- Visible cover over the shutter button of a hand-held stick. It keeps the button in and can be prised out for service.
- Datum: centre of its seat on the handle shell; "forward" is toward the thumb. Sizes in mm.
- The shell's recess is 20.6 x 35.6, round a window of 18.5 x 33.5.
- Behind the window are four catches, 5 wide. Their faces are 9.25 to each side, 12 above and below the centre, and their rear edges 5 behind the seat.
- Button: 11 across with a 13 flange, 1 thick, centred 4.7 below the datum. It moves 0.45 back from rest, where its flange must stop 2.8 forward of the seat.
- A circuit board 14.4 wide lies behind, from 14.7 below to 7.3 above the centre. Its parts reach 1.2 forward.
- The soft grip round the panel ends 4 forward.
- Thumb presses only; 200,000 a year.

Since it must come out again, the panel is held by four clips and no glue. It is one ABS moulding from a polished cavity, 20.3 x 35.3 mm. At 4.3 mm high it stands 0.3 mm above the grip. The 1.5 mm top stops the button's flange at the right depth, and an 11.4 mm hole gives the button 0.2 mm all round. The hollow inside the skirt clears the board's parts.

Each clip is 4 mm wide and 1.1 mm thick, with a barb that overlaps its catch by 0.4 mm. Snapping in strains it by about 1.5 x 1.1 x 0.4 / 5.5² = 2 percent, fit for occasional removal. The barb slopes about 20 degrees going in and 45 degrees coming out, so a blade under the edge frees it. The clips' inner faces are 8 mm from the centre, which leaves them room to bend beside the board. Two slides free the barbs.

CAD program (OpenSCAD, mm):

```openscad
// Panel. About its own face: z runs toward the thumb.

$fn = 96;

DRAFT = 1;
PANEL_W = 20.3;
PANEL_L = 35.3;
PANEL_R = 2.5;
PANEL_Y = -17.3;
PANEL_Z = 123;
PANEL_T = 1.5;
PANEL_SKIRT = 2.2;
PANEL_SEAT = -13;
PANEL_LIP = 0.9;
// the panel clips in, and can be prised out
CLIP_W = 4;
CLIP_T = 1.1;
CLIP_BARB = 0.4;
CLIP_Z = [111, 135];
CATCH_Y = -8;
CATCH_X = PANEL_W / 2 - PANEL_LIP;
BUTTON_D = 11;
BUTTON_Z = 118.3;

seat = PANEL_Y - PANEL_SEAT;
catch = PANEL_Y - CATCH_Y;
arm = CATCH_X - 0.1;
edge_r = 0.5;
eps = 0.01;

function corner_r(inset = 0) = max(PANEL_R - inset, 0.6);

// hulls a round post, given as the child, over the four corners
module panel_outline(inset = 0) {
    x = PANEL_W / 2 - inset - corner_r(inset);
    y = PANEL_L / 2 - inset - corner_r(inset);
    hull()
        for (sx = [-1, 1], sy = [-1, 1])
            translate([sx * x, sy * y, 0])
                children();
}

// drafted corner post with a rounded top edge
module corner_post() {
    arc_x = corner_r() + (seat + edge_r) * tan(DRAFT) - edge_r / cos(DRAFT);
    steps = 24;
    rotate_extrude()
        polygon(concat(
            [[0, seat], [corner_r(), seat]],
            [for (i = [0:steps])
                let (a = DRAFT + (90 - DRAFT) * i / steps)
                [arc_x + edge_r * cos(a), -edge_r + edge_r * sin(a)]],
            [[0, 0]]
        ));
}

module pocket() {
    depth = 6;
    r = corner_r(PANEL_SKIRT);
    panel_outline(PANEL_SKIRT)
        translate([0, 0, -PANEL_T - depth])
            cylinder(h = depth, r1 = r + depth * tan(DRAFT), r2 = r);
}

// clips: 20 degrees in, 45 degrees out
module clip() {
    rotate([90, 0, 0])
        linear_extrude(CLIP_W, center = true)
            polygon([
                [arm - CLIP_T, seat + eps],
                [arm - CLIP_T + 0.07, catch - 2.2],
                [arm, catch - 2.2],
                [CATCH_X + CLIP_BARB, catch - 0.7],
                [CATCH_X + CLIP_BARB, catch - CLIP_BARB],
                [arm, catch + 0.1],
                [arm, seat + eps]
            ]);
}

module button_hole() {
    translate([0, BUTTON_Z - PANEL_Z, 0])
        cylinder(h = 2 * PANEL_T + 1, r = BUTTON_D / 2 + 0.2, center = true);
}

module panel() {
    difference() {
        panel_outline() corner_post();
        pocket();
    }
    for (z = CLIP_Z, side = [0, 1])
        translate([0, z - PANEL_Z, 0])
            mirror([side, 0, 0])
                clip();
}

difference() {
    panel();
    button_hole();
}
```
